Inside a diffusion pump, a rod up the middle of the vapour chimney holds the top cap. Heights are from the face of the boss on which it stands.

- Boss: 11 mm across, with a blind M5 hole. The first 2 mm is relieved to 6 mm; thread follows to 9 mm, drilling to 10.5 mm.
- Cap: 1.21 mm sheet with a 5.2 mm hole, underside at 193.3 mm. It is held by a 1 mm washer and an M5 dome nut with 6 mm of thread. No vapour may leak past, and the cap's height must not depend on tightening.
- Chimney: 30.9 mm bore, to be kept as open as possible.
- High vacuum: no trapped air.
- Silicone oil at 230 °C.
- Removable with hand tools for cleaning.
- 200 a year.

Two shoulders do the locating, so both heights are fixed by turning and not by torque. The rod is 7.94 mm bright 304 bar, 193.3 mm between shoulders, and takes up under 7% of the chimney's bore.

Each end is turned to 5 mm for 7.5 mm. The cap is clamped on a ring 1.4 mm wide round its hole, which closes it to vapour. The threads stop 2 mm short of the shoulders for run-out. At the bottom the boss's relief covers that length; at the top the cap and washer fill 2.2 mm. The upper end then enters the dome nut by 5.3 mm and doesn't bottom in its 6 mm.

To vent the blind thread, a 1.5 mm hole runs up to a 2.5 mm cross hole 4 mm above the shoulder. A second cross hole near the top takes a tommy bar. The 0.7 mm pocket in the dome nut stays unvented, a small shortfall. To cure it, the upper end must also get a 1.5 mm hole, 11.5 mm deep, down to its cross hole. Vapour can then enter the nut, but the clamped faces of nut, washer and cap hold it there.

The part in OpenSCAD (millimetres):

```openscad
// Tie rod.

$fn = 96;
eps = 0.01;

EDGE = 0.5;
BOILER_Z = 46;
BOILER_H = 17;
INNER_D = 33.5;
INNER_SEAT_Z = 251;
INNER_LIFT = 0.7;
INNER_CROWN_D = 27;
CONE = 35;
SLOPE = tan(CONE);
ROD_D = 7.938;
ROD_THREAD = 5;
ROD_END = 7.5;
// one cross hole vents the blind thread, the other takes a tommy bar
VENT_D = 1.5;
CROSS_HOLE_D = 2.5;
CROSS_HOLE_Z = 4;

// Height of the underside of the cap's flat top, from the pump's foot and not from the boss.
function crown_z(d, seat_z, lift, crown_d) =
    round((seat_z + lift + (d - crown_d) / 2 / SLOPE) * 10) / 10;

ROD_Z = BOILER_Z + BOILER_H;
ROD_L = crown_z(INNER_D, INNER_SEAT_Z, INNER_LIFT, INNER_CROWN_D) - ROD_Z;

module pin(d, length, edge) {
    rotate_extrude()
        polygon([
            [0, 0],
            [d / 2 - edge, 0],
            [d / 2, edge],
            [d / 2, length - edge],
            [d / 2 - edge, length],
            [0, length]
        ]);
}

module rod() {
    difference() {
        union() {
            cylinder(d = ROD_D, h = ROD_L);
            translate([0, 0, -ROD_END])
                pin(ROD_THREAD, ROD_L + 2 * ROD_END, EDGE);
        }
        translate([0, 0, -ROD_END - eps])
            cylinder(d = VENT_D, h = ROD_END + CROSS_HOLE_Z + eps);
        for (z = [CROSS_HOLE_Z, ROD_L - CROSS_HOLE_Z])
            translate([0, 0, z])
                rotate([90, 0, 90])
                    cylinder(d = CROSS_HOLE_D, h = ROD_D + 2, center = true);
    }
}

rod();
```
